A small indoor drone needs a guard over its four propellers that lets air through and lifts off for repairs. Heights are from the floor, on the craft's centre axis.

- Sits on a frame rim 110 mm across, at z = 32.3 mm.
- Eight frame pegs, 1.1 mm across and 2.2 mm high, stand on radius 53.4 mm, in pairs 7.2 mm apart centred on the x and y axes.
- Between each pair is a stub 2.4 mm wide and 1.5 mm high, at radius 52.8 to 53.7 mm.
- Four 1.4 mm thread-forming screws come from below on the diagonals, at radius 53.4 mm, and enter by 2.8 mm.
- Propellers are 36 mm across, centred at (±23, ±23) mm. Blades reach z = 30.2 mm and hubs 31.7 mm.
- Keep a 12 mm fingertip off the blades from above.
- The 39 g craft falls 1.5 m on to wood.
- Top no higher than 70 mm.
- Make 200,000 a year.

The guard must stop a finger without blocking the air, so I use an open web. It is a dome of 80 mm radius, 1.1 mm thick, with its crown at z = 59.6 mm. Five rings leave gaps of no more than about 9 mm on the slope. A 12 mm fingertip sinks about 2 mm into such a gap, and the blade tips are about 8 mm inside the web at the nearest.

Four wide ribs run down the diagonals to the screw bosses, so the crown's load goes straight to the fixings. Four narrower ribs run between them. Keels 0.7 mm deep stiffen both kinds at little weight.

ABS, injection moulded, suits this thin web and its toughness in falls. The solid disc at the crown gives the plastic a central way in. Around the rim, 1.3 mm sockets take the pegs, and 1.1 mm pilots take the screws. Eight slots divide the band into skirts.

The model, in CadQuery:

```python
"""Upper cage."""

import math
import cadquery as cq

DRAFT = 1
RIM_R = 55
JOINT_Z = 32.3
RIM_H = 2.2
PEG_R = 53.4
PEG_HOLE = 1.3
PEG_L = 2.2
PEG_PAIR = 7.2
RIM_BOSS_D = 3.2
CROWN_Z, DOME_R, DOME_T = 59.6, 80, 1.1
CROWN_R = 3.8
WEB_RINGS, WEB_RING_W, WEB_EDGE_R = (11, 19, 26, 35.3, 44.8), 1.7, 52.1
WIDE_RIB, NARROW_RIB, KEEL_W, KEEL_H = 3.6, 2.3, 1.0, 0.7
WINDOW_CORNER, WINDOW_EDGE = 0.7, 0.35
BAND_T = 1.1
SLOT_W, SLOT_H = 21, 3
CRAFT_SCREW = (1.4, 5, 2.7, 1.15)
PILOT, TIP_ROOM = 0.8, 0.6


def lean(height, angle=DRAFT):
    return height * math.tan(math.radians(angle))


def pilot(screw):
    return round(PILOT * screw[0], 1)


def on_arm(bearing, along, across=0, z=0):
    """A point given along and across the arm that points to that bearing."""
    c, s = math.cos(math.radians(bearing)), math.sin(math.radians(bearing))
    return (along * c - across * s, along * s + across * c, z)


def rays(width, count, start, r0, r1):
    """Radial bars from r0 to r1."""
    return (
        cq.Workplane("XY", origin=(0, 0, JOINT_Z))
        .polarArray(r0, start, 360, count)
        .box(r1 - r0, width, CROWN_Z - JOINT_Z + 1, centered=(False, True, False), combine=False)
    )


def cones(places, r0, r1, height):
    """Upright cones standing on the given places."""
    cone = cq.Solid.makeCone(r0, r1, height)
    return cq.Workplane("XY").pushPoints(places).eachpoint(lambda loc: cone.moved(loc), True)


def dome(depth, band=None):
    """What lies more than depth under the dome's face, and more than band inside the rim's."""
    band = depth if band is None else band
    r, waist, top = RIM_R - band, JOINT_Z + SLOT_H, CROWN_Z + 1
    foot = r + lean(SLOT_H) * (1 if band > BAND_T / 2 else -1)
    profile = (
        cq.Sketch()
        .polygon([(0, JOINT_Z), (foot, JOINT_Z), (r, waist), (r - lean(top - waist), top), (0, top), (0, JOINT_Z)])
        .push([(0, CROWN_Z - DOME_R)])
        .circle(DOME_R - depth, mode="i")
        .reset()
    )
    return (
        cq.Workplane("XZ")
        .placeSketch(profile)
        .revolve(360, (0, 0, 0), (0, 1, 0))
        .rotate((0, 0, 0), (0, 0, 1), 45)
    )


def web_windows():
    rings = cq.Sketch().circle(WEB_EDGE_R)
    for r in reversed(WEB_RINGS):
        rings = rings.circle(r + WEB_RING_W / 2, mode="s").circle(r - WEB_RING_W / 2)
    rings = rings.circle(CROWN_R, mode="s")
    return (
        cq.Workplane("XY", origin=(0, 0, JOINT_Z))
        .placeSketch(rings)
        .extrude(CROWN_Z - JOINT_Z + 1)
        .cut(rays(NARROW_RIB, 4, 0, WEB_RINGS[0], RIM_R))
        .cut(rays(WIDE_RIB, 4, 45, 0, RIM_R))
        .edges("|Z")
        .filter(lambda e: abs(e.Center().y) > 0.1)
        .fillet(WINDOW_CORNER)
    )


def cage_keels():
    """Stiffeners under the ribs: two under each wide one, one under each narrow one."""
    bars = rays(WIDE_RIB - 0.3, 4, 45, CROWN_R, RIM_R).add(rays(NARROW_RIB - 0.8, 4, 0, WEB_RINGS[0], RIM_R))
    return (
        dome(DOME_T / 2)
        .cut(dome(DOME_T + KEEL_H, 0))
        .intersect(bars)
        .cut(rays(WIDE_RIB - 0.3 - 2 * KEEL_W, 4, 45, 0, RIM_R))
    )


def peg_pairs():
    """Places of the paired pegs, on either side of the x and y axes."""
    along = math.sqrt(PEG_R ** 2 - (PEG_PAIR / 2) ** 2)
    return [on_arm(bearing, along, side * PEG_PAIR / 2, JOINT_Z) for bearing in range(0, 360, 90) for side in (1, -1)]


def screw_places():
    """Places of the screws, one under each wide rib."""
    return [on_arm(b, PEG_R, 0, JOINT_Z) for b in range(45, 360, 90)]


def cage_posts():
    posts = cones(peg_pairs() + screw_places(), RIM_BOSS_D / 2, RIM_BOSS_D / 2 + lean(8), 8)
    return dome(DOME_T / 2, 0.3).intersect(posts)


def make_upper_cage():
    socket_l, bore, bore_l = PEG_L + 0.4, pilot(CRAFT_SCREW), CRAFT_SCREW[1] - RIM_H + TIP_ROOM
    cage = (
        dome(0)
        .edges("%CIRCLE")
        .filter(lambda e: e.Length() > 300 and e.Center().z > JOINT_Z + SLOT_H + 1)
        .fillet(0.6)
        .cut(dome(DOME_T, BAND_T))
    )
    # eight slots leave eight skirts
    slot = cq.Sketch().trapezoid(SLOT_W + 0.3, SLOT_H, 87).vertices(">Y").fillet(0.5).reset()
    for k in range(8):
        bearing = 22.5 + 45 * k
        plane = cq.Plane(
            origin=on_arm(bearing, RIM_R - 5, 0, JOINT_Z + SLOT_H / 2),
            xDir=on_arm(bearing, 0, 1),
            normal=on_arm(bearing, 1),
        )
        cage = cage.cut(cq.Workplane(plane).placeSketch(slot).extrude(6))
    # sockets for the frame's pegs, and a screw's boss under each wide rib
    cage = (
        cage.union(cage_posts())
        .cut(cones(peg_pairs(), PEG_HOLE / 2, PEG_HOLE / 2 - lean(socket_l), socket_l))
        .cut(cones(screw_places(), bore / 2 + lean(bore_l / 2), bore / 2 - lean(bore_l / 2), bore_l))
    )
    # the web, with its edges rounded
    cage = cage.cut(web_windows())
    top = max(cage.faces("%SPHERE").vals(), key=lambda f: f.BoundingBox().zmax)
    rims = [e for wire in top.innerWires() for e in wire.Edges()]
    return cage.newObject(rims).fillet(WINDOW_EDGE).union(cage_keels())


result = make_upper_cage()
```
